Under the rear of a robot's arm this cover keeps hands and dust away from a sliding carriage and a belt drive. Take x backward from the column's axis and z up from the underside of the arm's bed, which is 114 mm wide and ends at x = 490. The bed has M5 threads below at x = 180, 330 and 455, 45 mm either side of centre, and M4 spacers at x = 400, z = 26 that end 72 mm from centre. The slide sweeps 70 mm to each side at z = 62 to 78, as far back as x = 267. An upper hood, open below, has its inner walls 84 mm from centre and its lower edge at z = 113; its M4 screws sit at x = 200 and 500, z = 122. A separate sheet closes the rear, and a dust curtain sticks to the underside at x = 266. Yearly need: 300.

A trough with one floor and two walls does the job, so I cut one 1.2 mm steel sheet by laser and fold it twice. The floor lies against the bed and is held by six M5 screws.

The walls stand 72 mm from centre on the inside. That clears the slide by 2 mm a side and meets the spacers, whose screws steady the thin walls at the rear. The slide's full width stays farther forward and higher; beside it the walls are braced by their folds and by the hood's screws at x = 200. The walls rise to z = 131, so they overlap the upper hood by 18 mm.

Between pan and hood 10.8 mm are open. Four holes of 7.1 mm take pressed-in threaded standoffs, which bridge this gap and receive the hood's screws, with nothing standing out on the slide's side. The pan starts at x = 140. At the rear its walls lean back from 503 mm at the floor to 536 mm at the rim, where the end sheet is welded in before powder coating.

The model, in build123d:

```python
"""Tail pan."""

import math
from build123d import *

def grid(us, vs):
    return [(u, v) for u in us for v in vs]


def both(a, about=0):
    return (about - a, about + a)


CLEAR = {3: 3.4, 4: 4.5, 5: 5.5, 6: 6.6, 8: 9, 10: 11}
STANDOFF_D = {3: 4.2, 4: 7.1}
THIN = 1.2
FLANK_Y = 45
PAN_BOLTS = grid((180, 330, 455), both(FLANK_Y))
PAN_Y, PAN_PROFILE = 72 + THIN, [(140, -THIN), (503, -THIN), (536, 131), (140, 131)]
TAIL_BOLTS, PAN_SIDE_BOLT = grid((200, 500), [122]), (400, 26)
SUB = Mode.SUBTRACT
IN = (Align.CENTER, Align.CENTER, Align.MAX)


def spots(points, side, level):
    """Places on the face that looks toward side ("+Z", "-Y", ...) at that level; points give the other two coordinates."""
    k = "XYZ".index(side[1])
    normal = [(1 if side[0] == "+" else -1) * (i == k) for i in range(3)]
    return [Location(Plane((*p[:k], level, *p[k:]), z_dir=normal)) for p in points]


def holes(d, at, depth):
    with Locations(*at):
        Cylinder(d / 2, depth, align=IN, mode=SUB)


def prism_skin(profile, half, closed=False):
    """Facets of a cover with this side view: the two sides, and a strip on each edge but the last."""
    skin = {name: [(x, y, z) for x, z in profile] for name, y in (("near", -half), ("far", half))}
    for k, (a, b) in enumerate(zip(profile, profile[1:] + profile[:closed])):
        skin[k] = [(a[0], -half, a[1]), (b[0], -half, b[1]), (b[0], half, b[1]), (a[0], half, a[1])]
    return skin


def outward(skin, inside):
    """Each facet's corners, anticlockwise from outside, and its normal."""
    names, found = list(skin), {}
    edges = lambda corners: list(zip(corners, corners[1:] + corners[:1]))
    normal = lambda corners: sum((Vector(a).cross(Vector(b)) for a, b in edges(corners)), Vector()).normalized()
    first = skin[names[0]]
    found[names[0]] = first if normal(first).dot(Vector(first[0]) - Vector(inside)) > 0 else first[::-1]
    while len(found) < len(skin):
        known = {edge for corners in found.values() for edge in edges(corners)}
        for name in set(names) - set(found):
            for corners in (skin[name], skin[name][::-1]):
                if any((b, a) in known for a, b in edges(corners)):
                    found[name] = corners
    return {name: (edges(found[name]), normal(found[name])) for name in names}


def fold(skin, inside, take, t):
    """Sheet under the facets named in take: each is bent from the first earlier one that it meets, at a radius of t.
    Where it meets any other facet of the skin, it stops at the inner corner, for a corner weld."""
    facets, ends, bends = outward(skin, inside), {}, {}
    owner = {edge: name for name, (edges, _) in facets.items() for edge in edges}
    for k, name in enumerate(take[1:], 1):
        parent, edge = next((p, (a, b)) for p in take[:k] for a, b in facets[p][0] if owner.get((b, a)) == name)
        bends[edge] = (parent, name)
    for name in take:
        edges, normal = facets[name]
        lines = []
        for a, b in edges:
            along, back = (Vector(b) - Vector(a)).normalized(), 0
            if (b, a) in owner:
                other = facets[owner[b, a]][1]
                convex, slope = normal.cross(other).dot(along) > 0, math.tan(math.radians(normal.get_angle(other)) / 2)
                back = t * slope * (1 + convex) if (a, b) in bends or (b, a) in bends else t * slope * convex + 0.1
            lines.append((Vector(a) + normal.cross(along) * back, along))
        corners = [p + u * ((q - p).cross(v).dot(normal) / u.cross(v).dot(normal)) for (p, u), (q, v) in zip(lines[-1:] + lines, lines)]
        ends.update(zip(edges, zip(corners, corners[1:] + corners[:1])))
        plane = Plane(corners[0], lines[0][1], normal)
        with BuildSketch(plane) as flat:
            Polygon(*[tuple(plane.to_local_coords(c))[:2] for c in corners], align=None)
        extrude(flat.sketch, t, dir=-normal)
    for (a, b), (parent, child) in bends.items():
        along, normal, other = (Vector(b) - Vector(a)).normalized(), facets[parent][1], facets[child][1]
        start, convex = ends[a, b][0], normal.cross(other).dot(along) > 0
        first, last = max(0, (ends[b, a][1] - start).dot(along)), min((p - start).dot(along) for p in (ends[a, b][1], ends[b, a][0]))
        with BuildSketch(Plane(start, along, along.cross(normal))) as cut:
            Polygon((first, -t), (last, -t), (last, 0), (first, 0), align=None)
        revolve(cut.sketch, Axis(start + normal * (-2 * t if convex else t), normal.cross(other)), normal.get_angle(other))


take = [0, "near", "far"]

skin = prism_skin(PAN_PROFILE, PAN_Y)
del skin[2]  # open above
with BuildPart() as sheet:
    fold(skin, (300, 0, 60), take, THIN)
    holes(CLEAR[5], spots(PAN_BOLTS, "+Z", 0), THIN)
    for side, y in (("+Y", PAN_Y), ("-Y", -PAN_Y)):
        holes(CLEAR[4], spots([PAN_SIDE_BOLT], side, y), THIN)
        holes(STANDOFF_D[4], spots(TAIL_BOLTS, side, y), THIN)

result = sheet.part
```
